The gripper's fork ends in two round posts that spread when a wheel is clamped between them. We need a tie across them.

The posts are 54 mm thick, of mild steel, with parallel axes 380 mm apart. Measured from their roots, the tie crosses both axes at 77.5 mm, and the wheel pushes at 204.5 mm. The posts may be cross-drilled there, up to 18 mm. The wheel's push of 3.3 kN sideways on each post becomes a pull of up to 12 kN in the tie.

Up to 20 mm is free outside each post. The fork is painted as a whole and works in a machine shop with coolant mist. It is never taken apart. 300 a year.

The tie only has to carry 12 kN in a straight line, so a plain round bar will do. At 14 mm it has 154 mm² and sees 12,000 / 154 = 78 N/mm², a third of what S235 bears before it yields. A 14 mm cross hole also leaves the 54 mm post 20 mm of steel on each side.

As the fork never comes apart, I weld the bar to the posts. That settles the material, since mild steel welds to the posts without preheating, and it needs no threads or nuts. The posts' outer sides are 380 + 54 = 434 mm apart. I make the bar 444 mm long, so that 5 mm stand out at each end for a fillet all round.

Bright bar comes straight and to size. It is sawn to length, and the fork's paint covers it.

The part in OpenSCAD (millimetres):

```openscad
// Tie rod, along y. The origin is midway between the posts' axes, 77.5 mm from their roots.

$fn = 96;

LEG_Y = 190;
TIE_D = 14;
POST_D = 54;
TIE_HALF = LEG_Y + POST_D / 2 + 5;

rotate([90, 0, 0])
    cylinder(d = TIE_D, h = 2 * TIE_HALF, center = true);
```
